- The one step on which a child climbs to a toilet and rests its feet; folds up 90° for storage. 100,000 a year.
- Datum: rear hinge axis, on the middle plane. Side frames have inner faces at ±158 mm.
- Hinge: 18 mm sleeves with 23 mm flanges, flange faces at ±150 mm. Rubber washers, 24.5 mm across and 3 mm thick, go between step and frames, to be squeezed to 2.5 mm.
- Stops: two more such sleeves, 132 mm ahead at the same height. The frames may stand splayed by 2 mm as the step comes down.
- Load: 735 N anywhere on top, front corners included.
- The step can be set at two heights. The ladder's feet pivot 213 mm ahead at the lower and 238 mm at the upper; no standing surface more than 10 mm beyond them. The bowl starts 30 mm behind the axis at the upper.
- Side gaps under 5 mm; wet bare feet.

A child may stand on the very edge, so the front edge ends 215 mm ahead of the hinge, only 2 mm past the feet at the lower height. The back is rounded about the hinge axis at 17 mm, which clears the bowl and leaves no flat tread behind the pins.

The step is an injection moulding in glass-filled PP, open below: 308 mm wide, 32 mm deep, with 2.5 mm walls. That leaves 4 to 4.6 mm beside the frames. Ribs cross every 16.5 mm, 1.8 mm thick at the free edge where the load gathers and 1.1 mm elsewhere.

Notches in the side walls land on the stops, and a 2.5 mm rib bridges each notch. A 9° ramp inside them draws in a splayed frame by its flange. Bosses at ±155.5 mm squeeze the washers.

Ridges 0.8 mm high give grip; two footprints show where to stand. They are as high as the ridges, so smooth ones would give a wet foot no grip. Both have grooves from side to side, 2 mm wide and 0.8 mm deep, one every 6 mm.

The weak spot is 735 N on one front corner: I estimate 33 MPa in the notch's crown. Plain PP yields near 30 MPa and would miss the load by about a tenth. So the step is moulded in PP with 30% coupled glass fibre, which breaks near 80 MPa, 2.4 times the estimate. It weighs about 550 g, 110 g more than in plain PP. The mould is cut for this grade's smaller shrinkage; one cut for plain PP would make the step 2 to 3 mm too wide.

The model, in FreeCAD:

```python
"""Step, moulded in PP with 30% glass fibre. Stands on its rim, with the pivot axis over y = 0."""

import math
import FreeCAD as App
import Part
from FreeCAD import Vector

SIDES = (-1, 1)  # left, right
WALL = 2.5
DRAFT = 1
PIN_DRAFT = 0.5  # on ribs, bosses and bores
RIB = 1.1
STEP_RIB = 1.8
PLAY = 0.2  # between moulded faces that locate each other
STOP = Vector(106, 241, 0)
STEP_PIVOT = Vector(238, 241, 0)
RAIL_X = 158  # inner face, from the middle
RAIL_T = 28
SINK_FLOOR = 3
HEAD_SEAT = RAIL_T - WALL
HALF_W = 154  # half the step's width; the gap to the rail is under 5, too narrow for a finger
STEP_H, STEP_AXIS = 32, 14
STEP_BACK, STEP_CORNER, STEP_NOSE = 17, -181, -215  # the back is rounded about the pivot: no tread lies behind it
STEP_R, STEP_EDGE = 16, 8
STEP_BOSS_D, STEP_BOSS_X, STEP_PLAY = 22, 155.5, 0.4  # face for the friction washer, room beside the stop's flange
LEAD_IN, LEAD_ANGLE = 2.5, 9  # ramp inside each notch, which draws a splayed rail in by its stop's flange
RIB_PITCH_X, RIB_BOW, STOP_ROW = 50, 7, 8
RIB_PITCH_Y = (STEP_PIVOT.x - STOP.x) / STOP_ROW
STRINGER_X = 143  # these ribs bridge the notches in the side walls
RIDGE_W, RIDGE_H, RIDGE_PITCH, RIDGE_END, RIDGE_FIRST = 5, 0.8, 16, 129, -3
RIDGE_GAPS = [(50, 98), (44, 103), (48, 107), (32, 109), (28, 110), (24, 110)]  # round the footprints
FOOTPRINT = [(72, -45), (90, -55), (99, -87), (94, -117), (70, -130), (45, -124), (42, -105), (59, -85), (55, -59)]
TOES = [(42, -143, 10), (62, -147, 6), (76, -144, 5.5), (88, -138, 5), (99, -130, 4.5)]
GROOVE_W, GROOVE_PITCH, GROOVE_FIRST = 2, 6, -48.2  # across the footprints, for wet feet; placed to leave no slivers
SLEEVE_D, SLEEVE_L, FLANGE_D = 18, 30.5, 23
PIVOT_D = SLEEVE_D + 0.5
FLANGE_X = RAIL_X + HEAD_SEAT - SINK_FLOOR - SLEEVE_L


def slope(degrees):
    return math.tan(math.radians(degrees))


def post(d, height, draft, base, direction):
    """A round post of diameter d on its base point, which narrows along its direction by the draft."""
    return Part.makeCone(d / 2, d / 2 - height * slope(draft), height, base, direction)


def rib(a, b, height, thick=RIB):
    """A drafted rib that rises from its free edge, a to b."""
    a, run = Vector(*a), Vector(*b) - Vector(*a)
    across = Vector(-run.y, run.x, 0).normalize()
    tip, root = thick / 2, thick / 2 + height * slope(PIN_DRAFT)
    section = [
        a + across * u + Vector(0, 0, v)
        for u, v in ((-tip, 0), (tip, 0), (root, height), (-root, height), (-tip, 0))
    ]
    return Part.Face(Part.makePolygon(section)).extrude(run)


def edge_section(reach, height, radius):
    """A section from the z axis out to a drafted wall, with its upper edge rounded."""
    centre_x = reach - height * slope(DRAFT) - radius * slope((90 - DRAFT) / 2)
    a, middle, b = [
        Vector(centre_x + radius * math.cos(t), 0, height - radius + radius * math.sin(t))
        for t in (math.radians(DRAFT), math.radians((90 + DRAFT) / 2), math.radians(90))
    ]
    sides = Part.makePolygon([b, Vector(0, 0, height), Vector(0, 0, 0), Vector(reach, 0, 0), a])
    return Part.Face(Part.Wire(sides.Edges + [Part.Arc(a, middle, b).toShape()]))


def sector(section, x, y, start, angle):
    """The section turned about a vertical axis at x, y."""
    solid = section.revolve(Vector(0, 0, 0), Vector(0, 0, 1), angle)
    solid.rotate(Vector(0, 0, 0), Vector(0, 0, 1), start)
    solid.translate(Vector(x, y, 0))
    return solid


def step_block(wall):
    """The step's outer form, or with a wall the room in it."""
    height, edge = STEP_H - wall, STEP_EDGE - wall
    bow = STEP_CORNER - STEP_NOSE
    nose_radius = (HALF_W**2 + bow**2) / (2 * bow)
    nose_y = STEP_NOSE + nose_radius  # centre of the nose's arc
    corner_x = HALF_W - STEP_R
    turn = math.asin(corner_x / (nose_radius - STEP_R))  # from the middle of the nose to its corners
    corner_y = nose_y - (nose_radius - STEP_R) * math.cos(turn)
    turn = math.degrees(turn)

    # straight part, from the corners to the back
    back = edge_section(STEP_BACK - wall - corner_y, height, STEP_BACK - wall)
    back.rotate(Vector(0, 0, 0), Vector(0, 0, 1), 90)
    back.translate(Vector(-2 * HALF_W, corner_y, 0))
    low, high = -STEP_H, 2 * STEP_H
    low_x, high_x = [HALF_W - wall - z * slope(DRAFT) for z in (low, high)]
    across = Part.makePolygon(
        [
            Vector(x, STEP_NOSE, z)
            for x, z in ((-low_x, low), (low_x, low), (high_x, high), (-high_x, high), (-low_x, low))
        ]
    )
    between_sides = Part.Face(across).extrude(Vector(0, 2 * STEP_BACK - STEP_NOSE, 0))
    straight = back.extrude(Vector(4 * HALF_W, 0, 0)).common(between_sides).Solids[0]
    side_edges = [
        e for e in straight.Edges if abs(e.CenterOfMass.z - height) < 1e-6 and abs(e.CenterOfMass.x) > corner_x
    ]
    straight = straight.makeFillet(edge, side_edges)  # runs on down the back

    # rounded corners and nose
    corner = edge_section(STEP_R - wall, height, edge)
    right = sector(corner, corner_x, corner_y, turn - 90, 90 - turn)
    left = sector(corner, -corner_x, corner_y, 180, 90 - turn)
    nose = sector(edge_section(nose_radius - wall, height, edge), 0, nose_y, -90 - turn, 2 * turn)
    front = Part.makeBox(2 * HALF_W, corner_y - STEP_NOSE + 1, STEP_H + 2, Vector(-HALF_W, STEP_NOSE - 1, -1))
    nose = nose.common(front)
    return straight.multiFuse([right, left, nose]).removeSplitter().Solids[0]


def stop_notches():
    """Flared notches in the side walls, which land on the stop sleeves, with a lead-in for their flanges."""
    y, radius = STOP.x - STEP_PIVOT.x, PIVOT_D / 2
    top, foot, foot_radius = STEP_AXIS + SLEEVE_D / 2 - radius, -STEP_AXIS, radius + 5
    lean = math.asin((foot_radius - radius) / (top - foot))  # of the flanks
    dy, dz = math.cos(lean), math.sin(lean)
    a = Vector(FLANGE_X, y - foot_radius * dy, foot + foot_radius * dz)
    b = Vector(FLANGE_X, y - radius * dy, top + radius * dz)
    c = Vector(FLANGE_X, y + radius * dy, top + radius * dz)
    d = Vector(FLANGE_X, y + foot_radius * dy, foot + foot_radius * dz)
    outline = Part.Wire(
        [
            Part.LineSegment(a, b).toShape(),
            Part.Arc(b, Vector(FLANGE_X, y, top + radius), c).toShape(),
            Part.LineSegment(c, d).toShape(),
            Part.LineSegment(d, a).toShape(),
        ]
    )
    notch = Part.Face(outline).extrude(Vector(HALF_W + 1 - FLANGE_X, 0, 0))

    half_x, half_y = LEAD_IN, FLANGE_D / 2 + LEAD_IN
    inset = STEP_AXIS * slope(LEAD_ANGLE)
    lead_in = Part.makeWedge(
        -half_x, 0, -half_y, inset - half_y, inset - half_x,
        half_x, STEP_AXIS, half_y, half_y - inset, half_x - inset,
    )
    lead_in.rotate(Vector(0, 0, 0), Vector(1, 0, 0), 90)
    lead_in.translate(Vector(FLANGE_X, y, 0))
    notch = notch.fuse(lead_in)
    return notch.fuse(notch.mirror(Vector(0, 0, 0), Vector(1, 0, 0)))


def pivot_holes(height):
    return [
        Part.makeCylinder(PIVOT_D / 2, 20, Vector(side * (FLANGE_X - 1), 0, height), Vector(side, 0, 0))
        for side in SIDES
    ]


def straight_ridge(x, y, length):
    """A ridge on the tread, centred on x, y and rounded at both ends."""
    reach, r = (length - RIDGE_W) / 2, RIDGE_W / 2
    a, b = Vector(x - reach, y - r, STEP_H), Vector(x + reach, y - r, STEP_H)
    c, d = Vector(x + reach, y + r, STEP_H), Vector(x - reach, y + r, STEP_H)
    outline = Part.Wire(
        [
            Part.LineSegment(a, b).toShape(),
            Part.Arc(b, Vector(x + reach + r, y, STEP_H), c).toShape(),
            Part.LineSegment(c, d).toShape(),
            Part.Arc(d, Vector(x - reach - r, y, STEP_H), a).toShape(),
        ]
    )
    return Part.Face(outline).extrude(Vector(0, 0, RIDGE_H))


# rib grid
room = step_block(WALL)
columns = [RIB_PITCH_X * k for k in range(-2, 3)]
for x in columns:
    room = room.cut(rib((x, STEP_NOSE, 0), (x, STEP_BACK, 0), STEP_H))
for k in range(1, STOP_ROW + 2):
    reach = HALF_W if k % 2 else STRINGER_X  # the side cells stay wide for the sleeve nuts
    thick = STEP_RIB if k in (1, STOP_ROW - 1, STOP_ROW + 1) else RIB
    room = room.cut(rib((-reach, -k * RIB_PITCH_Y, 0), (reach, -k * RIB_PITCH_Y, 0), STEP_H, thick))
for k in (1, 2, 3):  # bowed more and more toward the nose
    nodes = [
        (x, k * RIB_BOW * (x / STRINGER_X) ** 2 - (STOP_ROW + 1 + k) * RIB_PITCH_Y, 0)
        for x in (-STRINGER_X, *columns, STRINGER_X)
    ]
    for a, b in zip(nodes, nodes[1:]):
        room = room.cut(rib(a, b, STEP_H, STEP_RIB))
for side in SIDES:
    room = room.cut(rib((side * STRINGER_X, STEP_NOSE, 0), (side * STRINGER_X, -RIB_PITCH_Y, 0), STEP_H, WALL))
    for row, play in ((0, PLAY / 2), (STOP_ROW, STEP_PLAY)):  # lands thicken the wall where it bears on a sleeve
        land = side * (FLANGE_X + play + WALL / 2 + PLAY)
        room = room.cut(rib((land, (-row - 1) * RIB_PITCH_Y, 0), (land, (1 - row) * RIB_PITCH_Y, 0), STEP_H, WALL))
    for dy in (-4, 4):  # gussets over the stop
        y, z = STOP.x - STEP_PIVOT.x + dy, STEP_AXIS + FLANGE_D / 2
        room = room.cut(rib((side * STRINGER_X, y, z), (side * HALF_W, y, z), STEP_EDGE, WALL))

ridges = []
for row, gap in enumerate([None] * 3 + RIDGE_GAPS):
    y = RIDGE_FIRST - row * RIDGE_PITCH
    ridges.append(straight_ridge(0, y, 2 * (gap[0] if gap else RIDGE_END)))
    if gap:
        for side in SIDES:
            ridges.append(straight_ridge(side * (gap[1] + RIDGE_END) / 2, y, RIDGE_END - gap[1]))
rise = (STEP_CORNER - STEP_NOSE) * (RIDGE_END / HALF_W) ** 2
bow_radius = (RIDGE_END**2 + rise**2) / (2 * rise)
dx = RIDGE_W / 2 * RIDGE_END / bow_radius  # half the ridge's width, square to its end
dy = RIDGE_W / 2 * (bow_radius - rise) / bow_radius
for y in [STEP_NOSE + RIDGE_PITCH * k - 1 for k in (1, 2, 3)]:
    a = Vector(-RIDGE_END - dx, y + rise - dy, STEP_H)
    b = Vector(RIDGE_END + dx, y + rise - dy, STEP_H)
    c = Vector(RIDGE_END - dx, y + rise + dy, STEP_H)
    d = Vector(-RIDGE_END + dx, y + rise + dy, STEP_H)
    outline = Part.Wire(
        [
            Part.Arc(a, Vector(0, y - RIDGE_W / 2, STEP_H), b).toShape(),
            Part.Arc(b, Vector(RIDGE_END + dy, y + rise + dx, STEP_H), c).toShape(),
            Part.Arc(c, Vector(0, y + RIDGE_W / 2, STEP_H), d).toShape(),
            Part.Arc(d, Vector(-RIDGE_END - dy, y + rise + dx, STEP_H), a).toShape(),
        ]
    )
    ridges.append(Part.Face(outline).extrude(Vector(0, 0, RIDGE_H)))

footprints = []
for side in SIDES:
    sole = Part.BSplineCurve()
    sole.interpolate(Points=[Vector(side * x, y, STEP_H) for x, y in FOOTPRINT[::-side]], PeriodicFlag=True)
    sole.setOrigin(2)  # the seam falls in a groove
    footprints.append(Part.Face(Part.Wire([sole.toShape()])).extrude(Vector(0, 0, RIDGE_H)))
    for x, y, radius in TOES:
        footprints.append(Part.makeCylinder(radius, RIDGE_H, Vector(side * x, y, STEP_H)))
grooves = [
    Part.makeBox(
        2 * HALF_W, GROOVE_W, 2 * STEP_H, Vector(-HALF_W, GROOVE_FIRST - k * GROOVE_PITCH - GROOVE_W / 2, 0)
    )
    for k in range(18)  # from the heels to the toes
]
footprints = Part.makeCompound(footprints).cut(grooves)  # down to the tread, before they join it

bosses = [
    post(
        STEP_BOSS_D,
        STEP_BOSS_X - HALF_W + WALL,
        DRAFT,
        Vector(side * (HALF_W - WALL), 0, STEP_AXIS),
        Vector(side, 0, 0),
    )
    for side in SIDES
]
step = step_block(0).multiFuse(ridges + footprints.Solids + bosses)
step = step.cut(room)
step = step.cut(stop_notches())
for hole in pivot_holes(STEP_AXIS):
    step = step.cut(hole)

result = step.removeSplitter()
Part.show(result)
```
